Besides its cooling bore, one opening remains in the insulation of a live capacitor can: the flat metal floor at its closed end. Close it.

All sizes are about the can's axis. The can wears a shrunk sleeve 0.35 mm thick, which laps onto the floor and leaves it bare inside 60 mm diameter. Outside, the sleeved end is flat to about 71 mm, then rounds off. In the middle is a cooling bore, bare metal and as live as the can, whose rounded mouth is 22.9 mm across; air must pass freely.

The can may be 400 V from others nearby and runs at up to 85 °C in moving air. An assembler fits the part by hand, without heat or tools for glue. Quantity: 16,000 a year.

A ring of self-adhesive polyester film does this with one press of the hand. It is die-cut flat and stands the 85 °C. It is 0.1 mm thick, so that a hand can press it into the step below.

The outer diameter is 71 mm, where the sleeved end stops being flat; a larger disc would lift at the rounded edge. It overlaps the sleeve's lip by 5.5 mm all round, so no metal shows at the joint. The hole is 23 mm, just clear of the bore's mouth, so it takes nothing from the air path. The bore's mouth and wall stay bare and live: the disc keeps no finger or loose wire out of them, so the capacitors must be switched off and drained before anyone reaches in.

The floor lies 0.35 mm below the lip. The film is to be pressed down onto the metal and climb to the lip over a ramp 1.5 mm wide, so that it sticks to both. A film of 0.4 mm is too stiff for this. Polyester yields at about 100 MPa, so bending it at both ends of the ramp takes 2 × (100 × 0.4² / 4) / 1.5 = 5.3 N per mm, or about 980 N all round: far more than a hand gives. The film of 0.1 mm takes a sixteenth of that, about 60 N, and still insulates 400 V many times over. The step then needs no forming tool, since the lip itself shapes it.

The part in FreeCAD (millimetres):

```python
"""Capacitor end disc. It lies on the can's floor and steps up over the sleeve's lip."""

import FreeCAD as App
import Part
from FreeCAD import Vector

CAN_H = 144.7  # over the disc
SLEEVE_T, SLEEVE_LIP_D = 0.35, 60
DISC_D, DISC_HOLE_D, DISC_T, DISC_RAMP = 71, 23, 0.1, 1.5

bore, lip, rim = DISC_HOLE_D / 2, SLEEVE_LIP_D / 2, DISC_D / 2
under = [(bore, -SLEEVE_T), (lip - DISC_RAMP, -SLEEVE_T), (lip, 0), (rim, 0)]
outline = under + [(r, z + DISC_T) for r, z in reversed(under)]
points = [Vector(r, 0, CAN_H - DISC_T + z) for r, z in outline]
profile = Part.Face(Part.makePolygon(points + points[:1]))

result = profile.revolve(Vector(0, 0, 0), Vector(0, 0, 1), 360)
Part.show(result)
```
